- One of two pins on which a robot's spring canister rocks between two walls.
- Datum: the wall's outer face, z = 0; inward is negative.
- Wall: 40 mm bore, 50 mm long, with six M6 threads on a 76 mm circle round it.
- Canister: needle bearing for a 40 mm shaft at z = −57 to −77, with a seal outside it. The blind bore ends at z = −79.
- The needles run directly on the pin.
- Load: 17 kN across the pin at the bearing, rocking through a small angle with every arm movement.
- The bearing must be greased from outside the wall.
- The pin is pushed in from outside once the canister is in place, and must come out again. Both are done only while jack screws in the canister hold its springs, so that no load is on the pin.
- 6,000 a year; dust and weld spatter.

Needles need a hard, round track, so the pin is 42CrMo4, turned, then induction-hardened and ground where they run.

The load acts 17 mm inside the wall's inner face. Bending there is 17,000 × 0.017 = 289 N m, or 46 MPa in a 40 mm pin, so the size of the bearing is ample.

The pin ends at z = −78.7, which leaves 0.3 mm to the bottom of the blind bore. Grease uses that gap. It enters at a nipple in the head, goes down a 7 mm hole to the pin's end, turns back through the needles and leaves past the seal.

A head 96 mm across and 10 mm thick bears on the wall and takes six M6 screws. Their heads and the nipple are sunk. Next to the head the pin is relieved to 38 mm, so that the head can seat flat.

CAD program (build123d, mm):

```python
"""Pivot pin."""

import math
from typing import NamedTuple
from build123d import *

class Seat(NamedTuple):
    """A machined round face or bore; boss is the diameter left standing, lead the chamfer of a fit."""
    way: str
    d: float
    floor: float
    top: float
    at: tuple = (0, 0)
    boss: float = 0
    lead: float = 0


class Flat(NamedTuple):
    """A machined oblong face."""
    way: str
    size: tuple
    floor: float
    top: float
    at: tuple = (0, 0)


class Holes(NamedTuple):
    """A pattern of holes; tapped if it has a pitch; sunk is a counterbore's diameter and height over top; twist, if a 118 degree drill ends it; flat, for a spot face."""
    way: str
    d: float
    top: float
    depth: float
    points: list
    pitch: float = 0
    sunk: tuple = ()
    reamed: bool = False
    twist: bool = False
    flat: bool = False


class Round(NamedTuple):
    """A turned piece along z: from start, steps of (diameter, where it ends), outside and inside."""
    start: float
    outer: list
    inner: list = []


class Teeth(NamedTuple):
    module: float
    count: int
    start: float = 0
    end: float = 0
    angle: float = 20
    backlash: float = 0.04  # off each gear's teeth


def polar(radius, angle, at=(0, 0)):
    return at[0] + radius * math.cos(math.radians(angle)), at[1] + radius * math.sin(math.radians(angle))


def circle(d, count, first=0, at=(0, 0)):
    return [polar(d / 2, first + 360 * k / count, at) for k in range(count)]


def oblong(u0, u1, v0, v1, radius=0):
    return [(u0, v0, radius), (u1, v0, radius), (u1, v1, radius), (u0, v1, radius)]


def clear(way, d, top, depth, points, sunk=0):
    return Holes(way, CLEARANCE[d], top, depth, points, sunk=(COUNTERBORE[d], sunk) if sunk else ())


def nipple_port(way, top, depth, points, sunk=()):
    return Holes(way, 8, top, depth, points, 1, sunk)


def spline(count, start=0, end=0):
    return Teeth(1, count, start, end, 25, SPLINE_PLAY / 2)


CLEARANCE = {4: 4.5, 5: 5.5, 6: 6.6, 8: 9, 10: 11, 12: 13.5, 16: 17.5, 20: 24}
COUNTERBORE = {5: 10, 6: 11, 8: 14, 10: 17.5, 12: 20, 16: 26, 20: 46}
EDGE, DRILL_POINT, TWIST_POINT = 0.5, 0.18, 0.3  # chamfer on turned edges; the cone of a carbide and of a twist drill, in diameters
SPLINE_PLAY = 0.02
END_PLAY = 0.3  # between the pin's end and the bottom of the canister's bore
NEEDLE = (40, 47, 20)
PIVOT_SPAN = 223
PIN_SCREWS = circle(76, 6)
PIVOT_FLOOR = 144
PIN_HEAD = (96, 10)
PIVOT_PIN = Round(PIVOT_FLOOR + END_PLAY - PIVOT_SPAN, [(NEEDLE[0] - 0.02, -3), (38, 0), PIN_HEAD])
PIN_HOLES = clear("+Z", 6, 4, 6, PIN_SCREWS, 6)
PIN_NIPPLE = nipple_port("+Z", 0, 8, [(0, 0)], (18, PIN_HEAD[1]))
PIVOT_PIN_WAYS = [Holes("-Z", 7, PIVOT_PIN.start, 69, [(0, 0)])]


def sense(way):
    return 1 if way[0] == "+" else -1


def spot(axis, level, at=(0, 0)):
    return {"X": (level, at[0], at[1]), "Y": (at[0], level, at[1]), "Z": (at[0], at[1], level)}[axis[-1]]


def on(way, level=0, at=(0, 0), turn=0):
    """The place whose z points that way."""
    return Location(Plane(spot(way, level, at), spot(way, 0, (1, 0)), spot(way, sense(way)))) * Rot(0, 0, turn)


def corners(points):
    """For each corner (u, v) or (u, v, radius): the point itself, or the start, middle and end of its arc."""
    result = []
    for before, here, after in zip(points[-1:] + points[:-1], points, points[1:] + points[:1]):
        p, radius = Vector(here[:2]), here[2] if len(here) > 2 else 0
        a, b = (Vector(before[:2]) - p).normalized(), (Vector(after[:2]) - p).normalized()
        half = math.acos(max(-1, min(1, a.dot(b)))) / 2
        arc = [p + a * radius / math.tan(half), p + (a + b).normalized() * radius * (1 / math.sin(half) - 1), p + b * radius / math.tan(half)] if radius else [p]
        result.append([(q.X, q.Y) for q in arc])
    return result


def outline(points, axis="Z", level=0):
    """A face through corners, square to the axis."""
    rounded, edges = [[spot(axis, level, p) for p in corner] for corner in corners(list(points))], []
    for corner, following in zip(rounded, rounded[1:] + rounded[:1]):
        if len(corner) == 3:
            edges.append(Edge.make_three_point_arc(*corner))
        edges.append(Edge.make_line(corner[-1], following[0]))
    return Face(Wire(edges))


def prism(points, axis, start, end):
    return Solid.extrude(outline(points, axis, start), Vector(spot(axis, end - start)))


def spun(profile, axis="Z", at=(0, 0)):
    """A profile of (radius, level) corners, revolved."""
    return on("+" + axis, 0, at) * Solid.revolve(outline(profile, "Y"), 360, Axis.Z)


def cut(*solids):
    add(list(solids), mode=Mode.SUBTRACT)


def tap_drill(holes):
    """Diameter and depth of the drill for these holes."""
    if holes.pitch:
        return round(holes.d - holes.pitch + 0.01, 1), holes.depth + 2.5 * holes.pitch
    if holes.reamed:
        return round(holes.d) - (0.2 if holes.d <= 13 else 0.5), holes.depth + 1.5
    return holes.d, holes.depth


def cutters(feature):
    """The solids that a machined feature takes away."""
    if isinstance(feature, Holes):
        (d, depth), r = tap_drill(feature), feature.d / 2
        mouth = [(0, feature.sunk[1] + 1), (feature.sunk[0] / 2, feature.sunk[1] + 1), (feature.sunk[0] / 2, 0), (r, 0)] if feature.sunk else [(0, 2), (r, 2)]
        core = [(d / 2, -feature.depth), (d / 2, -depth)] if d != feature.d else []
        hole = spun(mouth + [(r, -feature.depth)] + core + [(0, -depth - (TWIST_POINT if feature.twist else DRILL_POINT) * d * (d <= 25 and not feature.flat))])
        return [on(feature.way, feature.top, at) * hole for at in feature.points]
    place, height = on(feature.way, feature.floor, feature.at), abs(feature.top - feature.floor)
    if isinstance(feature, Flat):
        u, v = feature.size[0] / 2, feature.size[1] / 2
        return [place * prism(oblong(-u, u, -v, v, 25), "Z", 0, height)]
    r, core, lead = feature.d / 2, feature.boss / 2, feature.lead
    mouth = [(r, height), (core, height)]
    if lead:
        mouth = [(r, height), (core - lead, height), (core, height - lead)] if core else [(r, height - lead), (r + lead, height), (0, height)]
    return [place * spun([(core, 0), (r, 0), *mouth])]


def machine(*features):
    for kinds in ((Seat, Flat), (Holes,)):
        if tools := [tool for feature in features if isinstance(feature, kinds) for tool in cutters(feature)]:
            cut(*tools)


def contour(start, steps, side):
    """The (radius, z) corners of turned steps, outside (side 1) or inside (-1), with their free edges chamfered."""
    points = []
    for k, (d, end) in enumerate(steps):
        before, after = (side * (d - steps[n][0]) / 2 if 0 <= n < len(steps) else d for n in (k - 1, k + 1))
        first, last = (EDGE * (d > 10 and rise > 1.5) for rise in (before, after))
        points += [(d / 2 - side * first, start)] * bool(first) + [(d / 2, start + first), (d / 2, end - last)] + [(d / 2 - side * last, end)] * bool(last)
        start = end
    return points


def turn(piece):
    inside = contour(piece.start, piece.inner or [(0, piece.outer[-1][1])], -1)
    revolve(outline(contour(piece.start, piece.outer, 1) + inside[::-1], "Y"), Axis.Z)


def half_tooth(teeth, radius):
    """Half the angle that an involute tooth takes up at this radius."""
    pitch = teeth.module * teeth.count / 2
    pressure, here = math.radians(teeth.angle), math.acos(min(1, pitch * math.cos(math.radians(teeth.angle)) / radius))
    return math.degrees((math.pi * teeth.module / 2 - teeth.backlash) / (2 * pitch) + math.tan(pressure) - pressure - math.tan(here) + here)


def gear_face(teeth):
    pitch = teeth.module * teeth.count / 2
    root, tip, edges = pitch - 1.25 * teeth.module, pitch + 1.05 * teeth.module, []
    foot = max(root, pitch * math.cos(math.radians(teeth.angle)))

    def point(radius, k, side):
        return (*polar(radius, 360 * k / teeth.count + side * half_tooth(teeth, radius)), teeth.start)

    for k in range(teeth.count):
        for side in (-1, 1):
            edges.append(Edge.make_three_point_arc(*(point(r, k, side) for r in (foot, 0.55 * foot + 0.45 * tip, tip))))
            edges += [Edge.make_line(point(root, k, side), point(foot, k, side))] if foot > root else []
        edges += [Edge.make_line(point(tip, k, -1), point(tip, k, 1)), Edge.make_line(point(root, k, 1), point(root, k + 1, -1))]
    return Face(Wire.combine(edges)[0])


def hob(*toothings):
    for teeth in toothings:
        rim = Wire.make_circle(teeth.module * (teeth.count / 2 + 1.2), Plane.XY.offset(teeth.start))
        extrude(Face(rim, [gear_face(teeth).outer_wire()]), teeth.end - teeth.start, dir=(0, 0, 1), mode=Mode.SUBTRACT)


def spline_hole(count):
    """The broach's outline for a splined hub."""
    gaps, radii = spline(count)._replace(backlash=-SPLINE_PLAY / 2), [count / 2 + rise for rise in (-1.1, -0.65, -0.35, 0, 0.35, 0.7, 1.05)]
    return [polar(r, 360 * k / count + side * half_tooth(gaps, r)) for k in range(count) for side in (-1, 1) for r in radii[::-side]]


def broach(piece, count):
    cut(prism(spline_hole(count), "Z", piece.start, piece.outer[-1][1]))


def turned(blank, *toothings, splined=0, holes=()):
    with BuildPart() as piece:
        turn(blank)
        hob(*toothings)
        if splined:
            broach(blank, splined)
        machine(*holes)
    return piece.part


result = turned(PIVOT_PIN, holes=[PIN_HOLES, PIN_NIPPLE, *PIVOT_PIN_WAYS])
```
